Two jaws slide in a slot in the front of a small air gripper, and this plate keeps them in. Datum: centre of the body's front face, Z outward, X along the travel.
- Body face: 25.4 × 22.2 mm, corners cut 1.1 × 45°
- Screws: four #1-72 flat heads, 82°, 3.65 mm across (the standard allows up to 4.27 mm, to the sharp edge), at X ±9.9, Y ±8.7; they must not stand out
- First jaw's neck, closed: X 5.2 to 10.7, Y −6.33 to −0.02; it moves 2 mm toward +X. The second is the same, turned half round
- Both necks widen to 12.66 mm from Z 2.35 up, so the plate has to go on sideways
- The jaws rub on the underside and push up with about 110 N each when 25 mm fingers are blocked while opening
- Five million greased cycles

The underside is a bearing face, so the plate is 420 stainless steel, laser-cut, hardened to 50 HRC and ground on both faces. At 2 mm thick it leaves 0.35 mm under the widened jaws.

Each neck gets a notch that is open at the plate's end, because the plate must slide on along X. The notch begins at X 4.8, which is 0.4 mm short of the closed neck, and leaves about 0.27 mm at each side. The two notches are diagonally opposed, so the plate still covers each jaw's long tail. Their inner corners have a 0.2 mm radius for the laser and the quench.

Countersinks of 4.35 mm put the 3.65 mm heads 0.4 mm below the face, and a head of the largest size, 4.27 mm, 0.05 mm below; from a 4.2 mm countersink that head would stand out by 0.04 mm. At 4.4 mm they would touch the broken outer edge. Beside the notches they cut 0.15 mm down into the 0.2 mm edge break, so the notch's wall stays whole. The outline follows the body, with rounded corners and broken edges.

The model, in CadQuery:

```python
"""Cover plate."""

import cadquery as cq

BODY_L = 25.4
BODY_W = 22.2
CORNER = 1.1
SLOT_W = 12.7
SCREW_X, SCREW_Y = 9.9, 8.7
PLATE_T, PLATE_BREAK, PLATE_CORNER_R = 2.0, 0.2, 1.0
NOTCH_PLAY, PLATE_SINK_D = 0.25, 4.35  # sinks the largest head, 4.27, and stays clear of the outer edge break
NOTCH_X = 4.8  # inner end of a notch
NOTCH_R = 0.2  # round corners for the laser and the quench
HEAD_ANGLE = 82
SCREW_CLEARANCE_D = 2.05
SCREW_PLACES = [(sx * SCREW_X, sy * SCREW_Y) for sx, sy in ((1, 1), (-1, 1), (-1, -1), (1, -1))]

# the body's outline, with a notch for each jaw's neck
notches = (
    cq.Workplane("XY")
    .pushPoints([(BODY_L / 2, -SLOT_W / 4), (-BODY_L / 2, SLOT_W / 4)])
    .rect(BODY_L - 2 * NOTCH_X, SLOT_W / 2 + 2 * NOTCH_PLAY)
    .extrude(PLATE_T)
    .edges("|Z")
    .fillet(NOTCH_R)
)
plate = (
    cq.Workplane("XY")
    .rect(BODY_L, BODY_W)
    .extrude(PLATE_T)
    .edges("|Z")
    .chamfer(CORNER)
    .edges("|Z")
    .fillet(PLATE_CORNER_R)
    .cut(notches)
    .faces("|Z")
    .edges()
    .chamfer(PLATE_BREAK)
)
plate = (
    plate.faces(">Z")
    .workplane(origin=(0, 0, PLATE_T))
    .pushPoints(SCREW_PLACES)
    .cskHole(SCREW_CLEARANCE_D, PLATE_SINK_D, HEAD_ANGLE)
)

result = plate
```
